A spray head of under 0.3 kg hangs below each arm of a drone. We need the link that carries it and swings it up for transport. Datum: the upper pivot, an M5 bolt across the arm, between two cheeks 22 mm apart that springs press together with 310 N.

The head hangs on an M4 bolt 33 mm outboard and 113 mm below, through its lug, 23 mm wide. Its dome is 36 mm across, centred 62 mm outboard, with its top 101 mm down. Below the dome, from 113 to 125 mm down, the head's cap is 48 mm across.

The link turns 90 degrees inboard by hand and must stop at both ends on ledges 9 mm above the pivot: two lie 6 to 9 mm outboard of it, and two as far inboard. A 3 mm lead comes down between the outboard two, which are 9 mm apart, and enters the dome 60 mm outboard and 9 mm to one side. An 8 mm hose drops to a fitting 17 mm outboard. Turned up, the head's weight acts 138 mm from the pivot. Spray, sun, hosing. 4,000 a year.

The link must be stiff, light and proof against spray, and it has to house a lead, so it is a channel moulded in PA6-GF30. The channel opens inboard, where hose and lead go in. It widens from 22 mm at the cheeks to 35 mm at the head, with side walls that thin toward the open edge by the core's draft: from 3.6 to 3.2 mm above, and from 3.2 to 2.8 mm below. A notch behind the pivot lets the lead in.

A 12 mm boss crosses the channel at the pivot, so the springs press on solid plastic and don't bend the walls. With 0.25 friction at about 6 mm radius, two faces under 310 N hold 0.9 N m. The raised head needs 0.3 kg × 9.81 × 0.138 m = 0.41.

Two flats, each 9 mm from the pivot, meet the ledges at 0 and 90 degrees. At the foot two ears grip the lug, and the M4 bolt's head and nut sit in recesses. Shallow grooves on the sides give the hand a grip.

The model, in CadQuery:

```python
"""Stalk. The origin lies 73 mm above the pivot; X points outboard and Z up."""

import math
import cadquery as cq

LEFT = -1
RIGHT = 1
SIDES = (LEFT, RIGHT)
CLEAR = {3: 3.4, 4: 4.5, 5: 5.5, 6: 6.6}
DRAFT = 1
CORE_DRAFT = 0.6
STALK_PIVOT, STALK_FOOT = (0, -73), (33, -186)
STALK_HEAD = 9
NUT_CUP = (10.4, 13.4, 5)  # bore, outside and height of the rim round the M4 bolt's nut
Y = cq.Vector(0, 1, 0)
Z = cq.Vector(0, 0, 1)


def tan(degrees):
    return math.tan(math.radians(degrees))


def rod(d, at, along, length):
    return cq.Solid.makeCylinder(d / 2, length, cq.Vector(*at), along)


def block(x0, x1, y0, y1, z0, z1):
    size = (abs(x1 - x0), abs(y1 - y0), abs(z1 - z0))
    return cq.Workplane().box(*size, centered=False).translate((min(x0, x1), min(y0, y1), min(z0, z1)))


def outline(points, plane, offset=0, inset=0):
    """A closed wire through points, moved in by the inset; a third number rounds that corner."""
    following = [*points[1:], points[0]]
    turn = math.copysign(1, sum(a[0] * b[1] - b[0] * a[1] for a, b in zip(points, following)))
    corners = []
    for before, p, after in zip([points[-1], *points[:-1]], points, following):
        corner = cq.Vector(*p[:2])
        u = (corner - cq.Vector(*before[:2])).normalized()
        v = (cq.Vector(*after[:2]) - corner).normalized()
        bend = turn * math.atan2(u.cross(v).z, u.dot(v))
        corner = corner + Z.cross(u + v) * (turn * inset / (1 + u.dot(v)))
        if len(p) > 2:
            r = p[2] - inset * math.copysign(1, bend)
            t = r * math.tan(abs(bend) / 2)
            middle = corner + (v - u).normalized() * (r / math.cos(bend / 2) - r)
            corners.append((corner - u * t, middle, corner + v * t))
        else:
            corners.append((corner,))
    start = corners[-1][-1]
    wire = cq.Workplane(plane).workplane(offset=offset).moveTo(start.x, start.y)
    for first, *arc in corners:
        wire = wire.lineTo(first.x, first.y)
        if arc:
            wire = wire.threePointArc(*[(q.x, q.y) for q in arc])
    return wire.close()


def both_sides(half):
    """Closes the points of the right half into a symmetric outline."""
    return [*half, *[(p[0], -p[1], *p[2:]) for p in half[::-1] if p[1]]]


def profile(points, y0, y1):
    """Extrudes an outline in (x, z) along Y."""
    return outline(points, "XZ", -y1).extrude(y1 - y0)


def section(points, x0, x1):
    """Extrudes an outline in (y, z) along X."""
    return outline(points, "YZ", x0).extrude(x1 - x0)


def drafted(points, start, stop, plane, angle):
    """A solid from start to stop along the plane's normal. Its sides lean in by the angle as they go."""
    base = outline(points, plane, start).val()
    end = outline(points, plane, stop, abs(stop - start) * tan(angle)).val()
    return cq.Solid.makeLoft([base, end], True)


def parted(points, low, parting, high, plane, angle):
    """An outline on the parting, drafted to both sides."""
    return cq.Workplane(obj=drafted(points, parting, low, plane, angle)).union(drafted(points, parting, high, plane, angle))


def peg(d, at, along, length, angle=CORE_DRAFT):
    """A boss or a core pin, which narrows from d as it goes; a negative angle widens it."""
    return cq.Solid.makeCone(d / 2, d / 2 - length * tan(angle), length, cq.Vector(*at), along)


def oblong(x0, x1, y0, y1):
    return [(x0, y0), (x1, y0), (x1, y1), (x0, y1)]


STALK_TOP_W, STALK_FOOT_W, STALK_WALL, STALK_CHEEK, BOSS_W, FORK_W = 22, 35, 3.2, 4, 23, 29
STALK_TAPER = (-85, -160)
PIVOT_HOLE, PIVOT_BOSS_D = 5.3, 12
STALK_EAR = (26, 40.5, -178, -193)


def stalk_end_view(top_inset, foot_inset):
    top, foot = STALK_TOP_W / 2 - top_inset, STALK_FOOT_W / 2 - foot_inset
    return [(y, z) for z, y in both_sides([(-55, top), (STALK_TAPER[0], top), (STALK_TAPER[1], foot), (-200, foot)])]


def stalk_channel():
    """Open toward the body; hose and lead run down in it."""
    channel = profile([(-60, -55), (4, -55), (36.5, -108, 60), (62, -158), (62, -200), (-60, -200)], -20, 20)
    channel = channel.intersect(drafted(stalk_end_view(STALK_CHEEK, STALK_WALL), 63, -60, "YZ", -CORE_DRAFT))
    for side in SIDES:  # the ears are thicker
        channel = channel.cut(block(STALK_EAR[0] - 1, 80, side * BOSS_W / 2, side * 20, STALK_EAR[2], -210))
    return channel


def stalk_notch():
    """In the back, behind the pivot's boss; the lead comes in here."""
    x, z = STALK_PIVOT
    return drafted(oblong(-8, 8, z - PIVOT_BOSS_D / 2 - 1, -50), x, 100, "YZ", -CORE_DRAFT)


def grip_rib(k):
    """The outline of one grip groove, in (x, z)."""
    c, s = math.cos(math.radians(28)), math.sin(math.radians(28))
    return [(14 + 3.1 * k + c * u - s * v, -92 - 6.5 * k + s * u + c * v) for u, v in oblong(-35, 35, -0.8, 0.8)]


(x, z), (front, back, _, foot) = STALK_PIVOT, STALK_EAR
side_view = [(x - STALK_HEAD, z + STALK_HEAD, STALK_HEAD + 1), (13, z + STALK_HEAD, 3), (40, -108, 60), (65, -158, 4), (65, -166), (back, -168, 3), (back, foot, 5), (front, foot, 5),
             (front, -158, 60), (17, -125, 80), (x - STALK_HEAD, -87, 10)]
under_skin = (
    parted([(px - 0.8, *rest) for px, *rest in side_view], -20, 0, 20, "XZ", CORE_DRAFT)
    .intersect(section(stalk_end_view(0.7, 0.7), -40, 80))
)

# grip grooves, which run round onto the back, and the seam above the foot
grooves = cq.Workplane(origin=(0, 0, -162)).pushPoints([(45, side * 20) for side in SIDES]).box(50, 8, 1.5)
for side in SIDES:
    for k in range(-1, 8):
        grooves = grooves.union(drafted(grip_rib(k), side * 4, side * 20, "XZ", -CORE_DRAFT))
grooves = grooves.cut(under_skin)

stalk = (
    parted(side_view, -20, 0, 20, "XZ", CORE_DRAFT)
    .intersect(section(stalk_end_view(0, 0), -40, 80))
    .cut(stalk_channel())
    .cut(stalk_notch())
    .union(rod(PIVOT_BOSS_D, (x, 1 - STALK_TOP_W / 2, z), Y, STALK_TOP_W - 2))  # the bolt clamps through this boss
    .cut(grooves)
)
for side in SIDES:
    stalk = stalk.cut(peg(PIVOT_HOLE - 0.1, (x, 0, z), Y * side, 20, -CORE_DRAFT))

bore, outside, high = NUT_CUP
x, z = STALK_FOOT
stalk = (
    stalk.union(peg(outside, (x, 1 - FORK_W / 2, z), Y * -1, high + 1, DRAFT))
    .cut(peg(bore, (x, -FORK_W / 2, z), Y * -1, high, -DRAFT))
    .cut(peg(8, (x, FORK_W / 2, z), Y, 5, -DRAFT))
    .cut(rod(CLEAR[4], (x, 20, z), Y * -1, 40))
)

result = stalk
```
